Three sprung rollers in our laminator are each carried by a pair of sliding blocks, six per machine or 720 a year. I want one block for all of them.

Datum is the axle's centre with the roller down. The block slides up and down in a steel guide 20 mm thick, whose slot is 36 mm wide, open below and closed 26 mm above the datum, with 4.5 mm corner radii. The side plate or a spacer closes the guide's outer face. The block must be able to rise by 8 mm. A coil spring, 16 mm across, presses on its top, and its lower end has to sit 14 mm above the datum.

Two of the axles turn in their blocks, at up to about 280 rpm; their ends are 19.93 mm in diameter. Each of their blocks carries about 60 N. The third axle measures 20.00 mm, stands still and must not turn in the block. Allow 300 N there. Paper dust is always about.

The block is a bearing for the axle and a slider in a steel guide at once. Phosphor bronze does both, so no bush is needed. The pressure is low, even with 13 mm² lost to an oil hole: 60 / (20 × 19.8 − 13) = 0.16 MPa where the axle turns, and 0.8 MPa under the standing one. But solid bronze must be oiled where an axle turns in it, here at π × 20 × 280 / 60 = 290 mm/s, and without a way in for oil it would run dry. So a 4 mm hole leads from the middle of the spring pocket's floor down into the bore. A plug of oiled felt in it touches the axle and keeps the paper dust out. The felt is oiled again at each service, between the spring's coils. The standing axle needs no felt.

One reamed bore of 19.98 mm suits all three axles. The turning ones have 0.05 mm of play in it, and the standing one is pressed in with 0.02 mm of interference.

The block is 35.9 mm wide and 19.8 mm thick, which leaves 0.1 mm and 0.2 mm of play in the guide. It is 36 mm high, so its top stops 8 mm under the end of the slot, and it is as long as it is wide, which keeps it from tilting. Its 5 mm corners clear the slot's 4.5 mm ones.

A pocket 16.5 mm across and 4 mm deep keeps the spring in place. Its floor leaves 4 mm of bronze above the bore. All of it is milled, drilled and reamed, the bore last, so that the oil hole leaves no burr in it.

The model, in build123d:

```python
"""Bearing block. A wheel axle runs in it; the upper pull roller's standing axle is pressed in."""

import math
from build123d import *

X, Y, Z = Vector(1, 0, 0), Vector(0, 1, 0), Vector(0, 0, 1)
CUT = Mode.SUBTRACT


def about(middle, width):
    return middle - width / 2, middle + width / 2


SEAT = 0.02
BLOCK = 36
BLOCK_T = 20
BLOCK_SEAT = 14
PLANES = {"x": Plane.YZ, "y": Plane.XZ, "z": Plane.XY}  # sketches are in (y, z), (x, z) and (x, y)
AXES = {"x": X, "y": Y, "z": Z}


def on(at, way=Z, x=None):
    """A place at a point, with its own z along way."""
    way = Vector(way)
    return Location(Plane(at, x or (Y if abs(way.X) > 0.01 else X), way))


def outline(corners):
    """A sketch inside corners (u, v) or (u, v, radius)."""
    points, turns, edges = [Vector(*c[:2]) for c in corners], [], []
    for k, (point, corner) in enumerate(zip(points, corners)):
        radius = corner[2] if len(corner) > 2 else 0
        if not radius:
            turns.append([point])
            continue
        back, ahead = (points[k - 1] - point).normalized(), (points[(k + 1) % len(points)] - point).normalized()
        half = math.acos(back.dot(ahead)) / 2
        reach, rise = radius / math.tan(half), radius / math.sin(half) - radius
        turns.append([point + back * reach, point + (back + ahead).normalized() * rise, point + ahead * reach])
    for turn, following in zip(turns, turns[1:] + turns[:1]):
        if len(turn) == 3:
            edges.append(Edge.make_three_point_arc(*turn))
        if (following[0] - turn[-1]).length > 1e-6:
            edges.append(Edge.make_line(turn[-1], following[0]))
    return Face(Wire(edges))


def oblong(us, vs, radius=0):
    return outline([(us[0], vs[0], radius), (us[1], vs[0], radius), (us[1], vs[1], radius), (us[0], vs[1], radius)])


def slab(sketch, axis, span, mode=Mode.ADD):
    """Extrudes a sketch along an axis, over span."""
    extrude(Pos(AXES[axis] * min(span)) * (PLANES[axis] * sketch), amount=abs(span[1] - span[0]), dir=AXES[axis], mode=mode)


def rods(d, starts, way, length, mode=Mode.ADD):
    with Locations(*[on(start, way) for start in starts]):
        Cylinder(d / 2, length, align=(Align.CENTER, Align.CENTER, Align.MIN), mode=mode)


def holes(d, mouths, way, depth):
    rods(d, mouths, way, depth, CUT)


with BuildPart() as slider:
    slab(oblong(about(0, BLOCK - 0.1), about(0, BLOCK), 5), "y", about(0, BLOCK_T - 0.2))
    holes(20 - SEAT, [(0, -BLOCK_T / 2, 0)], Y, BLOCK_T)
    holes(16.5, [(0, 0, BLOCK_SEAT)], Z, BLOCK / 2)
    holes(4, [(0, 0, 0)], Z, BLOCK / 2)  # oil hole from the pocket to the bore, for a felt plug

result = slider.part
```
